A push button for the remote of a preschool toy. Small thumbs press it anywhere on its face, often hard. Datum: centre of the ring round both buttons; heights from the remote's seam.

- Opening in the shell: a rounded triangle, 22 mm wide, from 2 mm to 14.45 mm out from the centre. Its outer edge is an arc of 14.45 mm radius.
- Shell's inner face at 11.5 mm, the ring's rim at 15.2 mm. Past the upper button's outer edge the inner face curves down, to about 11.25 mm at 15.1 mm from the centre.
- Switch, 9 mm out from the centre: body 6 x 6 mm with its top at 11.9 mm; plunger 3.5 mm across with its top at 12.7 mm; travel 0.25 mm; 1.6 N.
- Must go in from inside and not fall out.
- A hard press must not crush the switch.
- Bright colour, no paint.
- Yearly quantity 120,000.

The switch moves only 0.25 mm, so the button needs little guidance but exact heights. A single ABS moulding in its final colour gives both. A rubber pad inside, one more piece to glue, protects the switch.

The cap follows the opening with 0.25 mm of play all round, which makes it about 21.5 x 12 mm. It stands 1 mm above the ring's rim, so a thumb finds it. Its top edge is rounded by 1.2 mm.

A flange, 0.9 mm wider than the cap, sits 0.3 mm under the shell and keeps the button in. At the upper button's outer edge, where the shell curves down, a square flange would leave under 0.1 mm, which is too little for the spread of mouldings and switches. So the flange's top edge has a 0.5 mm chamfer along that arc, which leaves 0.3 mm there too. Below the chamfer the flange still reaches 0.65 mm past the opening.

The cap is hollow, with 1.2 mm sides and a 1.5 mm top, so most of it cools evenly. The post and the rib are thick for that top, and the face may sink a little over them. Inside, a 2.4 mm post ends at 14.2 mm, and a rubber pad glued under it rests on the plunger: 2.4 mm across, 1.5 mm thick, 60 Shore A. A cross rib, 6 mm long, is the stop for a hard press. Its ends hang 0.7 mm above the switch's body. After the normal travel 0.45 mm is left, which the pad can give. A solid post could not: even with only 0.2 mm left, the plunger would be on its stop, and a 2 mm post would have to shorten by 10%, far past the yield of ABS. The plunger would then take the whole of a hard press.

The pad gives about 0.1 mm at 1.6 N, so the switch closes when the post has gone down 0.35 mm. A press at one side also tilts the button, until the flange on the far side, 11.6 mm from the plunger, has risen 0.3 mm to the shell. The rib's near end then goes down 0.52 mm, so the switch still closes first, with 0.18 mm to spare. A 1 mm pad, with the rib's ends 0.55 mm above the body, would spare only 0.08 mm, too little for the spread of the parts. Under a press in the middle the pad has given 0.45 mm at about 10 N, and from there the body shares the load with the plunger; this is to be tested, with presses at the button's edges too.

The model below is the moulding alone, without its pad.

CAD program (CadQuery, mm):

```python
"""Button."""

import math
import cadquery as cq

DRAFT = 1.0
PLAY = 0.15  # between a moulding and its seat
BOARD_T = 1.2
REMOTE_ROOM = [(0, 23, 17.4, 1.8), (3, 22.7, 17.1, 2.1), (5.7, 21.7, 16.4, 2.8), (8.2, 20.3, 14.9, 4), (10, 18.6, 12.8, 5.7), (11, 17.2, 10.2, 7.3), (11.5, 16.2, 7.6, 8.6)]
BUTTON_R, BUTTON_HALF, BUTTON_TIP, BUTTON_TOP, BUTTON_WALL, BUTTON_Y = 14.2, 11.3, 1.9, 16.2, 1.2, 9
TRANSMITTER_AT = 7.2
TACT_W = 6
TACT_BODY = 3.5
TACT_H = 4.3
TACT_BUTTON_D = 3.5
TACT_TRAVEL = 0.25
PAD_T, PAD_GIVE = 1.5, 0.45  # the rubber pad glued under the post, and what it gives before the rib's ends stop the button


def drawn(outline, z0, z1, draft=DRAFT):
    """The outline, standing from z0 up to z1 and narrowing toward z1 by the draft."""
    return cq.Workplane("XY").newObject([outline]).toPending().extrude(z1 - z0, taper=draft).translate((0, 0, z0))


def cone(at, d, z0, z1, draft):
    """A round post of diameter d at z0, narrowing toward z1 by the draft."""
    high = z1 - z0
    top = d / 2 - high * math.tan(math.radians(draft))
    return cq.Workplane(obj=cq.Solid.makeCone(d / 2, top, high, cq.Vector(*at, z0)))


REMOTE_CEILING = REMOTE_ROOM[-1][0]
TACT_AT = TRANSMITTER_AT + BOARD_T


def button_plan(grow=0.0):
    """About the ring's centre: its outer edge follows the ring, and its tip points to the other button."""
    corner = math.sqrt(BUTTON_R**2 - BUTTON_HALF**2)
    middle = (corner + BUTTON_TIP) / 2 - 0.7
    outline = (
        cq.Workplane("XY")
        .moveTo(BUTTON_HALF, corner)
        .threePointArc((0, BUTTON_R), (-BUTTON_HALF, corner))
        .threePointArc((-BUTTON_HALF / 2, middle), (0, BUTTON_TIP))
        .threePointArc((BUTTON_HALF / 2, middle), (BUTTON_HALF, corner))
        .close()
        .val()
    )
    plan = cq.Face.makeFromWires(outline)
    plan = plan.fillet2D(5, [min(plan.Vertices(), key=lambda v: v.Y)])
    plan = plan.fillet2D(1.5, [v for v in plan.Vertices() if abs(v.X) > BUTTON_HALF - 1])
    wire = plan.outerWire()
    return wire.offset2D(grow)[0] if grow else wire


flange, press = REMOTE_CEILING - 2 * PLAY, TACT_AT + TACT_H + PAD_T
rib = TACT_AT + TACT_BODY + TACT_TRAVEL + PAD_GIVE

button = drawn(button_plan(), flange - 0.5, BUTTON_TOP).faces(">Z").edges().fillet(1.2)
button = button.union(
    drawn(button_plan(0.9), flange - 0.9, flange, 0)
    .intersect(cone((0, 0), 2 * (BUTTON_R + 1.4), flange - 1, flange + 1, 45))
)  # the cone chamfers its outer arc by 0.5, where the shell curves down
button = button.cut(drawn(button_plan(-BUTTON_WALL), flange - 1, BUTTON_TOP - 1.5))
button = button.union(
    cq.Workplane("XY", origin=(0, BUTTON_Y, rib))
    .rect(TACT_W, 1.2)
    .extrude(BUTTON_TOP - 1 - rib, taper=-DRAFT)
)  # its ends stop on the switch's body
button = button.cut(
    cq.Workplane("XY", origin=(0, BUTTON_Y, TACT_AT))
    .circle((TACT_BUTTON_D + 0.6) / 2)
    .extrude(press - TACT_AT)
)
button = button.union(cone((0, BUTTON_Y), 2.4, press, BUTTON_TOP - 1, -DRAFT))

result = button
```
